To free a transceiver from its cage, this part must lift two sprung flaps that stand at x 38.2 before shoulders whose edges lie at y ±8.9 (mm; x rearward from the module's front datum, y from its middle, z up). It runs in side grooves from y 8.5 to 9.175 and z 2.6 to 8.5, which deepen to y 7.85 from x 29.8 and go on past the shoulders to x 40.9 only between z 4.3 and 6.8; a slot from x 32.7 to 37, up to z 9.25, limits its travel, and both sides must move together round a snout 14.3 wide and 10.7 high. A soft handle in front of x 4 pulls it with up to 30 N, two springs of 1.6 diameter at y ±6.95, z 5.2 push it back from x 21.5 with 3.8 N each at full travel, and 200,000 are made a year.

One strip of stainless 304, 0.5 thick, makes both arms and the bridge over the snout. A progressive die cuts and bends it, with inside radii of 0.5.

Each arm is sunk by 0.7 where the flap rests, then rises at 17 degrees to a cam 2.3 high that passes between the shoulders. A tooth 2.0 long in the 4.3 slot gives 2.3 of stroke. That lifts the flaps to y 9.1, clear of the edge at 8.9; a stroke of 1.5 would stop at 8.86.

A lug 1.4 wide is bent in from a window to meet each spring. At 3.8 N on a 1.95 lever, up to the arm's middle plane, its root sees 7.4 / 0.0583 = 127 MPa, well under yield. Beside the window 1.55 mm² of arm remain, so half of the 30 N pull is only 10 MPa.

Two 1.2 holes near each front end let the handle key through.

CAD program (FreeCAD, mm):

```python
"""Latch slider."""

import math

import FreeCAD as App
import Part
from FreeCAD import Vector

HALF = 18.35 / 2
TIP = 72
STOP = TIP - 4.2  # meets the cage's stop tab
SHOULDER = STOP - 29.6  # where the cage's latch flaps catch, to SFF-8661
AXIS = 5.55  # height of the arms' middle and of the optical port
STRIP, BEND_R = 0.5, 0.5
ARM_Y = 8.9
ARM_H = 5.7
CAM_H = 2.3
SUNK = 0.7
RAMP_X = 32.4
CAM_END = 40.7
TOOTH_X, TOOTH_H = (35, 37), 0.75  # a tooth on each arm's upper edge stops the slider both ways
ROOT_X, ROOT_Y, BRIDGE_X, BRIDGE_Z = -3, 8.45, (0.4, 2.4), 11.6  # inside the soft handle; the bridge only ties the arms
KEY_HOLES, KEY_HOLE_D = [(-1.3, AXIS - 1.3), (-1.3, AXIS + 1.3)], 1.2  # the soft handle pulls on the arms here
ARM_PATH = [(ROOT_X, ROOT_Y), (2.9, ROOT_Y), (4.1, ARM_Y), (RAMP_X, ARM_Y), (34, ARM_Y - SUNK),
            (SHOULDER + 0.2, ARM_Y - SUNK), (CAM_END, ARM_Y)]  # the cam rises at 17 degrees to its tip, so the flaps help it home
PAD_END = SHOULDER - 0.15
WINDOW_X, WINDOW_H, WINDOW_R = (20.2, 24.4), 2.6, 0.7  # high enough for a punch each side of the lug
LUG_X, LUG_Z, LUG_H, LUG_TIP = 21.5, 5.2, 1.4, 6.5  # bent in from the window to meet the spring


def rounded(points):
    """A face through (x, y) or (x, y, corner radius)."""
    corners = [Vector(p[0], p[1], 0) for p in points]
    starts, ends, arcs = [], [], []
    for i, p in enumerate(points):
        corner = corners[i]
        if len(p) == 2:
            starts.append(corner)
            ends.append(corner)
            arcs.append(None)
            continue
        r = p[2]
        back = (corners[i - 1] - corner).normalize()
        ahead = (corners[(i + 1) % len(corners)] - corner).normalize()
        half_angle = back.getAngle(ahead) / 2
        start = corner + back * (r / math.tan(half_angle))
        end = corner + ahead * (r / math.tan(half_angle))
        middle = corner + (back + ahead).normalize() * (r / math.sin(half_angle) - r)
        starts.append(start)
        ends.append(end)
        arcs.append(Part.Arc(start, middle, end).toShape())
    edges = []
    for i, arc in enumerate(arcs):
        edges.append(Part.LineSegment(ends[i - 1], starts[i]).toShape())
        if arc:
            edges.append(arc)
    return Part.Face(Part.Wire(edges))


def strip(path, width=STRIP, radius=BEND_R + STRIP / 2):
    """A band along a middle line with round bends: the section of the slider's strip."""
    points = [Vector(x, y, 0) for x, y in path]
    normals = []
    for a, b in zip(points, points[1:]):
        d = (b - a).normalize()
        normals.append(Vector(-d.y, d.x, 0))
    left, right = [], []
    for i, p in enumerate(points):
        n0, n1 = normals[max(i - 1, 0)], normals[min(i, len(normals) - 1)]
        miter = (n0 + n1) * (width / 2 / (1 + n0.dot(n1)))
        a, b = p + miter, p - miter
        if 0 < i < len(points) - 1:
            turn = math.copysign(width / 2, n0.cross(n1).z)
            left.append((a.x, a.y, radius - turn))
            right.append((b.x, b.y, radius + turn))
        else:
            left.append((a.x, a.y))
            right.append((b.x, b.y))
    return rounded(left + right[::-1])


def arm_outline():
    """An arm seen from the side, as (x, z, corner radius), from the bridge's front round to its rear."""
    low, high, cam_low, cam_high = AXIS - ARM_H / 2, AXIS + ARM_H / 2, AXIS - CAM_H / 2, AXIS + CAM_H / 2
    return [(BRIDGE_X[0], high, 0.4), (ROOT_X, high, 0.8), (ROOT_X, low, 0.8), (PAD_END, low, 0.3), (PAD_END, cam_low, 0.2), (CAM_END, cam_low, 0.3),
            (CAM_END, cam_high, 0.3), (PAD_END, cam_high, 0.2), (PAD_END, high, 0.3), (TOOTH_X[1], high, 0.2),
            (TOOTH_X[1], high + TOOTH_H, 0.2), (TOOTH_X[0], high + TOOTH_H, 0.2), (TOOTH_X[0], high, 0.2), (BRIDGE_X[1], high, 0.3)]


def window_outline(lug_end):
    """The cut round a lug, as (x, z, corner radius)."""
    (x0, x1), outer, inner = WINDOW_X, WINDOW_H / 2, LUG_H / 2
    half = [(lug_end, inner), (x0, inner, 0.2), (x0, outer, 0.2), (x1, outer, WINDOW_R)]
    return [(x, LUG_Z + z, *r) for x, z, *r in half] + [(x, LUG_Z - z, *r) for x, z, *r in reversed(half)]


def side_prism(points):
    """An outline in x and z, extruded from the middle plane out past the arm."""
    face = rounded(points)
    face.Placement = App.Placement(Vector(0, 0, 0), App.Rotation(Vector(1, 0, 0), 90))
    return face.extrude(Vector(0, HALF, 0))


def make_slider():
    """One arm with its lug and half the bridge, mirrored."""
    knee, lug_root = BRIDGE_Z - BEND_R, LUG_X - BEND_R
    side = side_prism([(BRIDGE_X[0], knee), *arm_outline(), (BRIDGE_X[1], knee)])
    window = side_prism(window_outline(lug_root))
    arm = strip(ARM_PATH).extrude(Vector(0, 0, knee)).common(side).cut(window)
    for x, z in KEY_HOLES:
        arm = arm.cut(Part.makeCylinder(KEY_HOLE_D / 2, HALF, Vector(x, 0, z), Vector(0, 1, 0)))

    lug = strip([(WINDOW_X[0], ARM_Y), (LUG_X + STRIP / 2, ARM_Y), (LUG_X + STRIP / 2, LUG_TIP)])
    lug.translate(Vector(0, 0, LUG_Z - LUG_H / 2))
    lug = lug.extrude(Vector(0, 0, LUG_H))

    bridge = strip([(0, BRIDGE_Z + STRIP / 2), (ROOT_Y, BRIDGE_Z + STRIP / 2), (ROOT_Y, knee - 1)])
    # x and y of the section become y and z
    bridge.Placement = App.Placement(Vector(BRIDGE_X[0], 0, 0), App.Rotation(Vector(1, 1, 1), 120))
    bridge = bridge.extrude(Vector(BRIDGE_X[1] - BRIDGE_X[0], 0, 0))

    half = arm.fuse(lug).fuse(bridge).removeSplitter()
    return half.fuse(half.mirror(Vector(0, 0, 0), Vector(0, 1, 0))).removeSplitter()


result = make_slider()
Part.show(result)
```
